This case is the main half of a swinging arm that carries a robot vacuum's left drive wheel, its motor and three gear stages. Distances run from the pivot axis towards the axle, and outboard from the motor's mounting face.
- Motor on the pivot axis, inboard: 24.4 mm across, 6.4 mm boss, two M3 holes 17 mm apart.
- The arm pivots in a fixed 28.4 mm bore around the motor, used 5 to 8 mm inboard.
- Gears on 2 mm steel pins at 17 and 34.4 mm, starting 6.6 and 1.8 mm outboard; axle at 53.6 mm in a 9 mm bush, 4 mm long.
- The wheel, 66 mm across, turns inboard of the case: its rim starts 0.7 mm from the mounting face and its hub 3.5 mm, and between them it is hollow out to 52 mm across.
- A lid closes it 13.4 mm outboard and holds the pins' other ends and a second axle bush. Its 7 mm trunnion, 15 to 18 mm outboard, carries the pivot's outer end.
- With the wheel up, the axle lies behind the pivot and 4 mm below it. An 11 N spring, which pulls rearward, then hooks on 6.4 mm ahead of the pivot, 25.7 mm above it and 11.9 mm outboard.
- At full drop, 28.5 degrees down from there, the arm presses a switch rearward. Its free tip is 24 mm above the pivot, 0.9 mm ahead of it and 5.5 mm outboard.
- Wheel load 13.5 N; axle stall torque 0.75 N m.
- 60,000 a year, in household dust.

One piece has to hold four shafts in line and also serve as the pivot's inner end. I mould it in ABS as a tray with 1.6 mm walls and 1 degree of draft, so that the gears drop in from the open side.

A 10 mm sleeve round the motor does two jobs. Its 24.8 mm bore encloses the can, which its boss centres in the floor, and its outside, about 28 mm, turns in the fixed bore. The wall between is 1.5 mm.

The first pin stands in a post that rises to 6.4 mm, just under its gear, and grips it over 3.9 mm, below a 0.3 mm lead-in. The second is held in the floor and a small boss behind it. Both bores are 0.03 mm under size, enough to hold the pins until the lid shuts them in. The axle's bush is pressed into an 8.92 mm seat, against a lip.

A 3 mm thick horn with a 2.4 mm eye takes the spring. A 2 mm finger, joined to the horn by a web, reaches the switch. Three bosses take the lid's screws.

CAD program (FreeCAD, mm):

```python
"""Left arm case. x runs from the pivot to the axle, 4.3 degrees below level with the wheel up; y runs upward and z outboard from the motor's mounting face."""

import math
import FreeCAD as App
import Part
from FreeCAD import Vector

DRAFT = 0.6
THIN_WALL = 1.6
THIN_CORNER = 0.8
SMALL_BOSS_D = 4.4
SMALL_PILOT_D = 1.75
SIDES = (1, -1)
WHEEL_R = 33
WHEEL_STAGES = [(0.5, 12, 56), (0.6, 12, 46), (0.8, 12, 36)]
ARM_X = 116
ARM_W = 15
ARM_R = 17.5
ARM_NOSE_R = 14.3
SLEEVE_R = 14
PIVOT_Z = 37
ARM_SCREWS = [(-11.3, 0), (43.6, 14.9), (43.6, -14.9)]
HORN_R, HORN_W, HORN_T, HORN_LEAN = 26.5, 8, 3, 14
FINGER_R, FINGER_T, FINGER_ANGLE, DROP_SWITCH = 26, 2, 120, (121.5, 61)  # the finger trips the switch in the last 1.2 mm of the drop
HORN_EYE = 2.4
PIN_D = 2
PIN_PRESS = 0.03
PIN_ENDS = (2.2, -0.7)
WHEEL_MOTOR = (24.4, 30.8, 6.4, 2, 17, 3)
LEAD_IN = 0.3
LEAN = math.tan(math.radians(DRAFT))


def centres(stages):
    """How far each shaft of a straight gear train lies from the motor's."""
    steps = [m * (small + large) / 2 for m, small, large in stages]
    return [sum(steps[:k]) for k in range(len(steps) + 1)]


def polar(r, angle, about=(0, 0)):
    return about[0] + r * math.cos(math.radians(angle)), about[1] + r * math.sin(math.radians(angle))


WHEEL_SHAFTS = centres(WHEEL_STAGES)
ARM_LENGTH = WHEEL_SHAFTS[-1]
ARM_DIP = math.degrees(math.asin((PIVOT_Z - WHEEL_R) / ARM_LENGTH))


def rect(sides, z, inset=0):
    x0, x1, y0, y1 = sides
    x0, x1, y0, y1 = x0 + inset, x1 - inset, y0 + inset, y1 - inset
    return Part.makePolygon([Vector(x0, y0, z), Vector(x1, y0, z), Vector(x1, y1, z), Vector(x0, y1, z), Vector(x0, y0, z)])


def hull(rounds, z, inset=0):
    """The outline round circles (x, radius) that lie along the x axis."""
    rounds = [(x, r - inset) for x, r in rounds]
    pairs = list(zip(rounds, rounds[1:]))
    angles = [math.degrees(math.acos((r0 - r1) / (x1 - x0))) for (x0, r0), (x1, r1) in pairs]

    def arc(x, r, start, end):
        circle = Part.Circle(Vector(x, 0, z), Vector(0, 0, 1), r)
        return Part.ArcOfCircle(circle, math.radians(start), math.radians(end)).toShape()

    def line(start, end, angle):
        a, b = [polar(r, angle, (x, 0)) for x, r in (start, end)]
        return Part.LineSegment(Vector(*a, z), Vector(*b, z)).toShape()

    last = len(pairs) - 1
    edges = [arc(*rounds[-1], -angles[-1], angles[-1])]
    for k in range(last, -1, -1):
        edges.append(line(rounds[k + 1], rounds[k], angles[k]))
        if k > 0:
            edges.append(arc(*rounds[k], angles[k], angles[k - 1]))
    edges.append(arc(*rounds[0], angles[0], 360 - angles[0]))
    for k in range(last + 1):
        edges.append(line(rounds[k], rounds[k + 1], -angles[k]))
        if k < last:
            edges.append(arc(*rounds[k + 1], -angles[k], -angles[k + 1]))
    return Part.Wire(edges)


def drafted(outline, sizes, z0, z1, angle=DRAFT):
    """A solid that has the outline at z0 and narrows down to z1."""
    inset = (z0 - z1) * math.tan(math.radians(angle))
    return Part.makeLoft([outline(sizes, z1, inset), outline(sizes, z0)], True, True)


def edges_at(shape, z):
    """The edges that lie level at the height."""
    return [e for e in shape.Edges if abs(e.BoundBox.ZMin - z) < 0.01 and abs(e.BoundBox.ZMax - z) < 0.01]


def block(x0, x1, y0, y1, z0, z1):
    return Part.makeBox(x1 - x0, y1 - y0, z1 - z0, Vector(x0, y0, z0))


def rod(d, z0, z1, x=0, y=0):
    return Part.makeCylinder(d / 2, z1 - z0, Vector(x, y, z0))


def post(d, tip, root, x=0, y=0):
    """A round boss or hole with draft, d across at its tip."""
    height = abs(root - tip)
    return Part.makeCone(d / 2 + height * LEAN, d / 2, height, Vector(x, y, root), Vector(0, 0, tip - root))


def turned(points, x=0, y=0):
    """A revolve of (r, z) points about an upright axis."""
    profile = Part.Face(Part.makePolygon([Vector(r, 0, z) for r, z in [*points, points[0]]]))
    return profile.revolve(Vector(0, 0, 0), Vector(0, 0, 1), 360).translated(Vector(x, y, 0))


def pilot(x, y, mouth, floor, d):
    """The hole for a thread-forming screw, with its lead-in."""
    way = math.copysign(1, floor - mouth)
    taper = abs(floor - mouth) * LEAN / 2
    return turned([(0, mouth), (d / 2 + 0.4, mouth), (d / 2 + taper, mouth + 0.4 * way), (d / 2 - taper, floor), (0, floor)], x, y)


def bore(d, mouth, floor, x=0, y=0):
    """A plain bore with its lead-in."""
    way = math.copysign(LEAD_IN, floor - mouth)
    return turned([(0, mouth), (d / 2 + LEAD_IN, mouth), (d / 2, mouth + way), (d / 2, floor), (0, floor)], x, y)


def motor_screws(motor):
    return [s * motor[4] / 2 for s in SIDES]


def motor_seat(motor, z0, z1, x=0):
    """The holes for a can motor's boss and screws."""
    return [rod(motor[2] + 0.1, z0, z1, x), *(rod(motor[5] + 0.2, z0, z1, x, y) for y in motor_screws(motor))]


ARM_ROOM = ARM_W - THIN_WALL
ARM_ROUNDS = [(0, ARM_NOSE_R), (WHEEL_SHAFTS[1] + 1, ARM_R), (ARM_LENGTH, ARM_R + 0.1)]


def bush_seat(mouth, floor, x, d=9):
    way = math.copysign(1, floor - mouth)
    return turned([(0, mouth), (d / 2 + 0.3, mouth), (d / 2 - 0.04, mouth + 0.9 * way), (d / 2 - 0.04, floor), (0, floor)], x)


first, second = WHEEL_SHAFTS[1:3]
horn_angle, finger_angle = 90 + HORN_LEAN + ARM_DIP, FINGER_ANGLE + ARM_DIP
eye, tip = polar(HORN_R, horn_angle), polar(FINGER_R, finger_angle)
origin, up = Vector(0, 0, 0), Vector(0, 0, 1)

# the motor's sleeve and the bush's boss, with radii at their roots as far as the floor reaches
bosses = [post(2 * SLEEVE_R - 0.15, -10, 0), post(12, -3, 0, ARM_LENGTH)]
roots = block(-20, ARM_LENGTH + 20, -20, 20, 0, ARM_W).fuse(bosses)
roots = roots.makeFillet(THIN_CORNER, [e for e in edges_at(roots, 0) if isinstance(e.Curve, Part.Circle)])
room = drafted(hull, ARM_ROUNDS, ARM_ROOM, -1, 1).fuse(block(-25, ARM_LENGTH + 25, -25, 25, -11, -1))
case = room.common(roots)

# horn for the spring
horn = Part.Face(hull([(0, HORN_W / 2), (HORN_R, HORN_W / 2)], ARM_ROOM - HORN_T)).extrude(Vector(0, 0, HORN_T))
horn = horn.rotated(origin, up, horn_angle)

# finger for the drop switch
finger = drafted(hull, [(0, FINGER_T / 2), (FINGER_R, FINGER_T / 2)], ARM_ROOM, DROP_SWITCH[0] - ARM_X - 1.5)
finger = finger.rotated(origin, up, finger_angle)
web = Part.Face(Part.makePolygon([Vector(*p, ARM_ROOM - HORN_T) for p in ((0, 0), eye, tip, (0, 0))])).extrude(Vector(0, 0, HORN_T))

# ribs across the underside
ribs = [drafted(rect, (x - 0.9, x + 0.9, -ARM_R - 1, -ARM_R + 1.5), ARM_ROOM, 0, 1) for x in (ARM_LENGTH - 7, ARM_LENGTH - 2)]
case = case.fuse([horn, finger, web, *ribs]).removeSplitter()

hollow = drafted(hull, [(x, r - THIN_WALL) for x, r in ARM_ROUNDS], ARM_ROOM, THIN_WALL, 1)
case = case.cut(hollow.makeFillet(THIN_CORNER, edges_at(hollow, THIN_WALL)))

posts = [post(SMALL_BOSS_D, ARM_ROOM, THIN_WALL, x, y) for x, y in ARM_SCREWS]
posts += [post(4.6, 6.4, THIN_WALL, first), post(4.6, -1.5, 0, second)]
case = case.fuse(posts).removeSplitter()

can = Part.makeCone(12.4, 12.4 - 10 * LEAN, 10, Vector(0, 0, -10))
can = can.makeFillet(THIN_CORNER, edges_at(can, 0))
case = case.cut([can, *motor_seat(WHEEL_MOTOR, 0, THIN_WALL)])
case = case.cut([bore(PIN_D - PIN_PRESS, mouth, z, x) for x, mouth, z in zip((first, second), (6.4, THIN_WALL), PIN_ENDS)])
case = case.cut([bush_seat(THIN_WALL, -2.2, ARM_LENGTH), rod(6.6, -3, 0, ARM_LENGTH), rod(HORN_EYE, 0, ARM_W, *eye)])
case = case.cut([pilot(x, y, ARM_ROOM, 4, SMALL_PILOT_D) for x, y in ARM_SCREWS])

result = case.removeSplitter()
Part.show(result)
```
